Below the spindle housing of a wafer polisher hangs a worm reducer, through which the spindle passes. This part joins the two. Heights are from the housing's foot.

- Housing: a foot 280 mm across and 20 mm thick with a 159.96 mm bore. Six M10 × 40 screws come down through it on a 252 mm circle, the first at 0°.
- Reducer: its face lies at −25 mm, so that its wheel stays clear of the spindle's shoulder. It has a spigot 129.96 mm across and 3 mm high, and four M10 threads 15 mm deep on a 165 mm circle, the first at 45°.
- Spindle: 80 mm across from −13 to 8 mm. Bearing grease above must not run down into the reducer.
- Load: 320 N m about the spindle, 37.5 kg of reducer and pulley, and 850 N of belt pull.
- Forty are needed a year.

The reducer's screw circle lies under the housing's foot, out of reach once the two are together. So the flange is screwed to the reducer first, and the housing's screws then pull both up.

For this the four M10 heads must vanish. They sit in 18 mm counterbores, 13 mm above the lower face, and end 2 mm below the joint. The screws still reach 12 mm into the reducer. Each carries 320 / (4 × 0.0825) = 970 N of the torque, by friction. The six outer holes are tapped M10, with 20 mm of thread in use.

I turn the part from a plasma-cut ring of steel C45 and blacken it. Turning keeps its three fits concentric: a 159.92 mm register in the housing, a 130 mm recess for the reducer's spigot, and a 100 mm seat for an 80 × 100 × 10 lip seal, which holds back the grease. Below the seal, an 86 mm bore clears the spindle by 3 mm.

The part in build123d (millimetres):

```python
"""Reducer flange. z = 0 is its lower face, on the reducer; the housing's foot lies at z = 25."""

import math
from build123d import *

CLEAR = {3: 3.4, 4: 4.5, 5: 5.5, 6: 6.6, 8: 9, 10: 11, 12: 13.5}
COUNTERBORE = {5: 10, 6: 11, 8: 15, 10: 18, 12: 20}
EDGE = 0.5
SPIGOT = 5
PLAY = 0.04
GRIP = 0.02  # interference of a bearing's ring
REDUCER_BOLT_R = 126
HOUSING_FOOT_D = 280
LOWER_SEAL = (80, 100, 10)
REDUCER_FLANGE_T = 25
REDUCER_PCD = 165
REDUCER_SPIGOT_D = 130
REDUCER_CLAMP = 13
LOWER_TAPER = LOWER_TAPER_BORE, LOWER_TAPER_OD, LOWER_TAPER_T = 90, 160, 32.5


def circle_of(radius, count, start=0):
    return [(radius * math.cos(a), radius * math.sin(a)) for a in (math.radians(start + 360 * k / count) for k in range(count))]


def level(z):
    return Plane.XY.offset(z)


def circles(plane, points, d):
    with BuildSketch(plane) as sketch:
        with Locations(*points):
            Circle(d / 2)
    return sketch.sketch


def outline(plane, points):
    """A closed outline through (u, v) or (u, v, corner radius)."""
    corners = [p[:2] for p in points]
    clockwise = sum(a[0] * b[1] - a[1] * b[0] for a, b in zip(corners, corners[1:] + corners[:1])) < 0
    with BuildSketch(plane) as sketch:
        Polygon(*(corners[::-1] if clockwise else corners), align=None)
        for u, v, radius in (p for p in points if len(p) == 3):
            fillet(sketch.vertices().sort_by_distance((u, v, 0))[0], radius)
    return sketch.sketch


def half_section(z, outside, inside, zero=0, edge=EDGE):
    """A turned piece from z upward, with its square corners chamfered. Its steps outside and inside are (diameter, z at which it ends); a cone adds its last diameter."""
    def corners(lengths, size):
        starts = [z] + [length[1] for length in lengths]
        points = [(d / 2, at - zero) for start, (first, end, *last) in zip(starts, lengths) for d, at in ((first, start), ((last or [first])[0], end))]
        return [(Vector(point), size) for point in dict.fromkeys(points)]

    rim, points = corners(outside, edge) + corners(inside, min(edge, EDGE))[::-1], []
    for (a, _), (b, size), (c, _) in zip(rim[-1:] + rim, rim, rim[1:] + rim[:1]):
        square = abs((b - a).dot(c - b)) < 1e-6 and (b - a).cross(c - b).Z > 0 and b.X > 0
        chamfered = size and square and min((b - a).length, (c - b).length) > 2 * size
        points += [b + (a - b).normalized() * size, b + (c - b).normalized() * size] if chamfered else [b]
    return outline(Plane.XZ, [(point.X, point.Y) for point in points])


CUT = Mode.SUBTRACT
FOOT_SCREWS = circle_of(REDUCER_BOLT_R, 6)
REDUCER_SCREWS = circle_of(REDUCER_PCD / 2, 4, 45)

top, (shaft, seal, width) = REDUCER_FLANGE_T + SPIGOT, LOWER_SEAL
with BuildPart() as flange:
    revolve(half_section(0, [(HOUSING_FOOT_D, REDUCER_FLANGE_T), (LOWER_TAPER_OD - 2 * GRIP - PLAY, top)],
                         [(REDUCER_SPIGOT_D, SPIGOT), (shaft + 6, top - width), (seal, top - 1.5), (seal, top, seal + 1)]), Axis.Z)
    extrude(circles(Plane.XY, FOOT_SCREWS, 10), top, mode=CUT)
    extrude(circles(Plane.XY, REDUCER_SCREWS, CLEAR[10]), top, mode=CUT)
    extrude(circles(level(REDUCER_CLAMP), REDUCER_SCREWS, COUNTERBORE[10]), top, mode=CUT)

result = flange.part
```
